To stop a toy's spring from running off at once, a star wheel has to shake a weighted rocker to and fro. This is the rocker.

Datum: its own upright pivot, x toward the star wheel; z from its underside.
- Pivot seat: 2.6 mm.
- Star wheel: centre at x = 9.2, ten teeth, tips at radius 6.8 and roots at 4.7 mm, from z = 0.2 to 0.7.
- Swing: 8° each way, ended by two fixed posts whose edges face the star at x = −0.8, at y = ±7.
- The posts leave 13.6 mm between them for anything that reaches back.
- A shaft end stands 1 mm below, at x = −14.3. Another pin, 2 mm across, stands 38 mm from the pivot behind, and the rocker may sag to its height.
- Up to 7 N mm at the star, some 70 beats a second.
- 100,000 a year.

The pace depends on inertia, and inertia grows with the square of the radius, so the metal goes far out. A stem only 2 mm wide runs back between the posts to a weight 10.2 mm across, ending at 36 mm. The weight is about 0.55 g at 33 mm, roughly 590 g mm², most of the whole. The tail's corners sweep 36.2 mm, just inside the rear pin.

Two pallets reach toward the star, one on each side of the centre line, and its teeth push them in turn. Behind each pallet the arm's back edge is cut 8° off square, so that it lies flat on its post at the end of the swing.

The piece is flat, so it is pierced and blanked from 1.0 mm DC01 and oiled. That thickness also covers the 0.5 mm star wheel with metal to spare above and below.

The part in CadQuery (millimetres):

```python
"""Anchor: the rocker, at its height in the toy. Its underside, the brief's z = 0, lies at z = 25.3 here; x and y are the brief's."""

import math

import cadquery as cq

PLATE = 0.5  # the bridge, the plate under the rocker that carries its pivot
TOOTH_T = 0.6
TOOTH_Z = 16.6  # underside of the lowest plate of the motor, which lies under the bridge
BARREL_Z = TOOTH_Z + TOOTH_T
BARREL_H = 4.4
WHEEL_Z = BARREL_Z + BARREL_H
BRIDGE_Z = WHEEL_Z + 1.5
BRIDGE_TOP = BRIDGE_Z + PLATE
LEG_W = 5.0
MODULE = 0.5
WHEEL_TEETH = 84
PINION_TEETH = 10
STAR_AT = MODULE * (WHEEL_TEETH + PINION_TEETH) / 2
ANCHOR_AT, ANCHOR_T, ANCHOR_Z = STAR_AT - 9.2, 1.0, BRIDGE_TOP + 1.7  # sagging in its bearings, it stays clear of the shaft end and the bridge below
ANCHOR_SWING = 8  # each way, until an arm banks on a post
ANCHOR_PALLET = [(2.3, 2.4, 2), (2.9, 5.3, 0.5), (5.25, 4.05, 0.3), (3.6, 7.3, 1)]
ANCHOR_STEM = [(-3.5, 1.0, 3), (-28.5, 1.0, 2), (-30, 5.1, 1.2), (-36, 5.1, 1.5)]  # with its weight, which swings inside the rear pin
SPINDLE_SEAT_D = 2.6
COCK_AT = 11.0
COCK_Y = 7.0


def both_sides(half):
    return [*half, *((p[0], -p[1], *p[2:]) for p in half[::-1] if p[1])]


def anchor_corners():
    """Behind each pallet, the arm's back edge lies flat on its post, a leg of the cock, when the anchor has swung its way."""
    swing = math.radians(-ANCHOR_SWING)
    c, s = math.cos(swing), math.sin(swing)
    x = COCK_AT + LEG_W / 2 - ANCHOR_AT
    bank = [(x * c - y * s, x * s + y * c, r) for y, r in ((COCK_Y + 1, 0.5), (COCK_Y - 3, 1.5))]
    return both_sides([*ANCHOR_PALLET, *bank, *ANCHOR_STEM])


corners = anchor_corners()
z = ANCHOR_Z
t = ANCHOR_T

result = cq.Workplane("XY", origin=(0, 0, z)).polyline([(x, y) for x, y, _ in corners]).close().extrude(t)
for x, y, radius in corners:
    result = result.edges("|Z").edges(cq.selectors.NearestToPointSelector((x, y, z + t / 2))).fillet(radius)

result = result.cut(cq.Workplane("XY", origin=(0, 0, z)).circle(SPINDLE_SEAT_D / 2).extrude(t))
```
